A roller tightens the lathe's drive belt, and this part carries the roller's axle. It lies flat on a steel plate and swings about an M8 clamping screw; the user turns it until the belt is tight, then tightens the screw.

The belt layout puts the roller's axis 30 mm from that screw. The axle ends in a 16 mm shoulder, then 2.5 mm of thread relief and 10 mm of M10 thread; its tip must not touch the plate. The roller is 46 mm across and starts 43 mm from the plate, and a hex key must reach the clamping screw past it.

The belt presses on the roller with up to about 150 N, at most 64 mm from the plate. It is dry under the belt cover, with some belt dust. We build 1,500 lathes a year, with one of these in each.

All this part needs is two parallel holes 30 mm apart and a flat back. A round disc gives both and is quickly turned from bar, so I use free-cutting steel and blacken it.

The axle sets the thickness. Its relief and thread take 12.5 mm below the shoulder, so a 13 mm disc keeps the tip 0.5 mm off the plate and uses all 10 mm of thread, one full diameter. The shoulder seats on the disc's face and takes the tilt from the belt.

The disc is 50 mm across, with its centre midway between the holes. That leaves 5 mm of steel outside the M10 thread and 5.5 mm outside the 9 mm hole for the clamping screw.

The belt tries to turn the disc with up to 150 N × 30 mm = 4.5 N m, which the screw holds by friction on the flat back. The roller's rim stays 7 mm from the screw's axis, so a straight key passes it.

CAD program (FreeCAD, mm):

```python
"""Tensioner eccentric."""

import FreeCAD as App
import Part
from FreeCAD import Vector

EDGE = 0.4
CLEARANCE = {3: 3.4, 4: 4.5, 5: 5.5, 6: 6.6, 8: 9, 10: 11}
ECCENTRIC_T = 13
ECCENTRIC_THROW = 30
TENSIONER_SCREW = Vector(ECCENTRIC_THROW, 0, ECCENTRIC_T)
DOWN = Vector(0, 0, -1)

p = Part.makeCylinder(50 / 2, ECCENTRIC_T, Vector(ECCENTRIC_THROW / 2, 0, 0))
p = p.makeChamfer(EDGE, [e for e in p.Edges if isinstance(e.Curve, Part.Circle)])
p = p.cut(Part.makeCylinder(10 / 2, ECCENTRIC_T, Vector(0, 0, ECCENTRIC_T), DOWN))
p = p.cut(Part.makeCylinder(CLEARANCE[8] / 2, ECCENTRIC_T, TENSIONER_SCREW, DOWN))

result = p
Part.show(result)
```
